A crawler's chain is closed on the machine at two joints. There the narrow end of one link pair, with this bushing already in it, is pushed sideways to its length between the wide ends of the next pair; then a pin goes through.

- Two links are pressed on it. Their bores are 39 mm, and they lie from 24 to 41 mm either side of the middle.
- The wide ends' faces stand 84 mm apart, so nothing may reach past the narrow links.
- The pin is 28.09 mm thick and turns in the bushing, in grease.
- The sprocket's teeth push on the bushing between the links.
- Pull: up to 50.5 kN.
- 800 a year.

The pin turns inside and the teeth rub outside, so both surfaces must be hard and the core tough. That calls for 16MnCr5, turned, case-hardened and then ground.

The bushing is 82 mm long and ends flush with its links, which leaves 1 mm on each side as the joint slides in. Between the links it is 41 mm thick. This makes a shoulder at each end, and the press drives the links home against it at the right distance. The ends are 39.09 mm, a press fit of 0.09 mm, with a short taper to start them.

The bore of 28.4 mm gives the pin 0.3 mm of play, which holds the grease. On 82 mm of length the full pull presses with 50.5 kN / (28 · 82 mm²) = 22 MPa. The wall is 6.3 mm thick under the teeth.

The model, in CadQuery:

```python
"""Master bushing."""

import cadquery as cq

LINK_IN = 24
LINK_HALF = 17
LINK_MID = LINK_IN + LINK_HALF
BUSHING_D = 41
BUSHING_BORE = 28.4
PRESS = 0.09
BUSHING_END_D = 39


def both_halves(half):
    """A profile (r, z) completed by its mirror image above z = 0."""
    return half + [(r, -z) for r, z in reversed(half)]


def bushing_profile(nose):
    """The links are pressed home against its shoulders."""
    r, bore, end = (BUSHING_END_D + PRESS) / 2, BUSHING_BORE / 2, LINK_MID + nose
    return both_halves([(bore, 0.5 - end), (bore + 0.5, -end), (r - 0.4, -end), (r, 1.2 - end), (r, -LINK_IN), (BUSHING_D / 2, -LINK_IN)])


profile = bushing_profile(0)

result = cq.Workplane("XZ").polyline(profile).close().revolve(360, (0, 0), (0, 1))
```
